- Four pillars hold the two plates of a clock movement apart, square and at a fixed distance.
- Datum: the inner face of the front plate.
- The plates are 2 mm thick brass, with their inner faces 29 mm apart. Each has a reamed 4 mm hole for the pillar.
- The arbors between the plates measure 28.8 mm over their shoulders, and need 0.1 to 0.3 mm of end play.
- Beyond the front plate there is 8 mm to the next part.
- The gears push sideways with up to about 50 N, shared by the four.
- The back plate must come off for cleaning, with hand tools, and go back in the same place.
- 1,600 pillars a year.

The distance between the plates sets the end play of every arbor, so it has to come from one turned length. Each pillar is turned from 6 mm free-cutting brass rod, with shoulders 29 mm apart. That gives the arbors 0.2 mm.

Both ends are alike, so the pillar can't go in the wrong way round. A 3.96 mm spigot fits the reamed hole and brings the plate back to its place. It is 1.2 mm long in a 2 mm plate, so the nut clamps the plate against the shoulder and never bottoms on the spigot.

A 2.3 mm relief lets the die run out. Then follows an M3 thread for a standard nut. The end stands 3.5 mm beyond the plate, well within the 8 mm in front.

The part in CadQuery (millimetres):

```python
"""Pillar."""

import cadquery as cq


def steps(z, *rows):
    """The (radius, z) points of a stepped round from z on; a row is (diameter, z of its end)."""
    points = []
    for d, end in rows:
        points += [(d / 2, z), (d / 2, end)]
        z = end
    return points


RUN = 0.04
PLATE_GAP = 29
PILLAR_D, PILLAR_HOLE = 6, 4
PILLAR = steps(-5.5, (3, -2.2), (2.3, -1.2), (PILLAR_HOLE - RUN, 0), (PILLAR_D, PLATE_GAP),
               (PILLAR_HOLE - RUN, PLATE_GAP + 1.2), (2.3, PLATE_GAP + 2.2), (3, PLATE_GAP + 5.5))


def to_axis(profile):
    """The half section between a profile and its axis."""
    return cq.Workplane("XZ").polyline([(0, profile[0][1]), *profile, (0, profile[-1][1])]).close()


result = to_axis(PILLAR).revolve(360, (0, 0), (0, 1))
```
